A racing drone's camera hangs between two of these upright plates at the nose, one on each side. They let the owner set its angle, and they meet a gate post before the lens does.

Datum: x from the craft's centre, negative toward the nose; heights from the ground.

- Floor plate from 5.6 to 7.1 mm high, roof plate from 22.1 to 23.6 mm. Both end at x = -41.3. Nylon standoffs 15 mm long keep them apart.
- Each has a slot for this part, 1.6 mm wide, that takes 6.25 mm of length centred at x = -33.9.
- The camera pivots on an M2 screw at x = -36.3, height 14.8 mm. Its lens sweeps a radius of 7.9 mm.
- A standoff behind, with a cable tie round it on the craft's right side, limits the part to x = -28.2.
- The 2 g camera must keep its angle in flight, at up to 60 m/s², so the plates mustn't rattle.
- 20,000 a year.

In flight the camera pulls with only 0.002 x 60 = 0.12 N, so crashes and rattle decide the shape. A flat plate of 1.5 mm phenolic laminate, routed from sheet, fits the slots with 0.1 mm of side play.

One tab at each end, 6.2 mm long, enters the floor and roof. The shoulders beside the tabs are 15.08 mm apart, in a gap of 15.00 mm, so the floor and roof pinch the plate when they are screwed together. The pinch alone doesn't rule out rattle: the nylon standoffs grow by about 0.6% between dry and room air, and 15 x 0.006 = 0.09 mm is more than the 0.08 mm of pinch. So each tab is also bedded in its slot with a drop of neutral-cure silicone, put on before the tab goes in. It fills the 0.1 mm of side play, stretches over the 0.09 - 0.08 = 0.01 mm that the pinch falls short, and still peels apart for repairs. A round cutter would leave a fillet at the tab roots and hold the shoulders off, so each root has a 0.8 mm radius relief.

The front edge bows out to x = -46.3. The lens reaches x = -44.2 at most, so the plate stays 2.1 mm ahead of it at the worst tilt. Lips above and below run the full 18 mm height in front of the floor and roof edges. The pivot hole is 2.2 mm, and two small windows lie ahead of it.

The part in OpenSCAD (millimetres):

```openscad
// Side plate. The camera's cheek, drawn flat: its y is the height in the craft.

$fn = 96;

M2_CLEAR = 2.2;
HEAD_H = 1.6;
PLATE_T = 1.5;
ARM_T = 2.5;
STANDOFF_L = 15;
CLAMP_Z = HEAD_H;
ARM_Z = CLAMP_Z + PLATE_T;
BOTTOM_Z = ARM_Z + ARM_T;
FLOOR_Z = BOTTOM_Z + PLATE_T;
TOP_Z = FLOOR_Z + STANDOFF_L;
ROOF_Z = TOP_Z + PLATE_T;
NOSE_X = -41.5;
TAB_X = -33.9;
TAB_L = 6.2;  // each tab is bedded in its slot with neutral-cure silicone
CHEEK_PINCH = 0.04;  // each shoulder stands this far into its plate, so that the frame screws clamp the cage
CHEEK_REAR_X = -29.2;
CHEEK_BOW_X = -46.3;
CHEEK_LIP = 1.5;
CHEEK_WINDOW_X = -41;
CHEEK_WINDOW_ZS = [11.6, 18.4];
CHEEK_WINDOW = [4.2, 3.2];
RELIEF_R = 0.8;  // cutter reliefs at the roots of the tabs
PIVOT_X = -36.3;
PIVOT_Z = 14.8;
LIP_FILLET = 1;

lip = NOSE_X;
front = TAB_X - TAB_L / 2;
rear = TAB_X + TAB_L / 2;
middle = (FLOOR_Z + TOP_Z) / 2;
top = TOP_Z + CHEEK_PINCH;
low = FLOOR_Z - CHEEK_PINCH;
step = RELIEF_R / sqrt(2);

// radius of the bow, from its rise and half its chord
bow_rise = lip - CHEEK_LIP - CHEEK_BOW_X;
bow_half = (ROOF_Z - BOTTOM_Z) / 2;
bow_r = (bow_rise * bow_rise + bow_half * bow_half) / (2 * bow_rise);

module box(x0, x1, y0, y1) {
    translate([x0, y0]) square([x1 - x0, y1 - y0]);
}

module bow() {
    intersection() {
        offset(r = LIP_FILLET) offset(delta = -LIP_FILLET)
            intersection() {
                translate([CHEEK_BOW_X + bow_r, middle]) circle(bow_r, $fn = 360);
                box(CHEEK_BOW_X - 1, CHEEK_REAR_X, BOTTOM_Z, ROOF_Z);
            }
        box(CHEEK_BOW_X - 1, lip, BOTTOM_Z - 1, ROOF_Z + 1);
    }
}

module slot(size) {
    hull()
        for (way = [-1, 1])
            translate([way * (size[0] - size[1]) / 2, 0]) circle(d = size[1]);
}

linear_extrude(PLATE_T)
    difference() {
        union() {
            bow();
            box(lip - CHEEK_LIP, CHEEK_REAR_X, low, top);
            box(front, rear, BOTTOM_Z, ROOF_Z);
        }
        for (root = [[lip, 1], [front, -1], [rear, 1]], side = [[top, 1], [low, -1]])
            translate([root[0] + root[1] * step, side[0] + side[1] * step])
                circle(RELIEF_R + 0.02);
        for (z = CHEEK_WINDOW_ZS)
            translate([CHEEK_WINDOW_X, z]) slot(CHEEK_WINDOW);
        translate([PIVOT_X, PIVOT_Z]) circle(d = M2_CLEAR);
    }
```
